- A white eye for the face of a toy robot; purely for looks, but a child of five will pick at it.
- It sits on the outside of a blue ABS wall, 2.5 mm thick and flat there.
- The wall has two 2.2 mm holes for it, 10 mm apart, one above the other. The eye is centred between them.
- A circle of 21 mm is free on the face; behind the wall, 3 mm is free.
- It must not turn, rattle or come off in a fall from a table.
- Two per robot: 400,000 a year.

Picking fingers rule out a snap fit that could be levered open, and glue needs time to set. I mould the eye in white ABS with two 2 mm studs and form their ends with heat behind the wall.

Two studs also stop it turning. Each head ends up 3.6 mm across and 1 mm high, so it cannot pass the 2.2 mm hole and stays within the 3 mm behind. The head's material comes from extra stud length: 1 × (3.6 / 2)² = 3.2 mm.

The disc is 18 mm across and 1.5 mm thick, with its edge rounded by 0.6 mm to give a fingernail little hold. A raised centre, 9 mm across and 0.5 mm high, makes the pupil.

The model, in CadQuery:

```python
"""Eye, as fitted. It is moulded without heads, on plain studs 5.7 mm long."""

import math
import cadquery as cq

WALL = 2.5
THIN = 1.5
DRAFT = 1
EYE_D = 18
EYE_STUDS = [(0, -5), (0, 5)]
STUD_D = 2
HEAD_D = 3.6
HEAD_H = 1

eye = (
    cq.Workplane("XZ")
    .polyline([
        (0, 0),
        (EYE_D / 2, 0),
        (EYE_D / 2 - THIN * math.tan(math.radians(DRAFT)), THIN),
        (EYE_D / 4, THIN),
        (EYE_D / 4 - 0.5, THIN + 0.5),
        (0, THIN + 0.5),
    ])
    .close()
    .revolve(360, (0, 0), (0, 1))
)
# the rim's upper edge is the second largest circle
eye = eye.edges(cq.selectors.RadiusNthSelector(-2)).fillet(0.6)

studs = cq.Workplane("XY").pushPoints(EYE_STUDS).circle(STUD_D / 2).extrude(-WALL)
heads = (
    cq.Workplane("XY", origin=(0, 0, -WALL))
    .pushPoints(EYE_STUDS)
    .circle(HEAD_D / 2)
    .extrude(-HEAD_H)
)

result = eye.union(studs).union(heads)
```
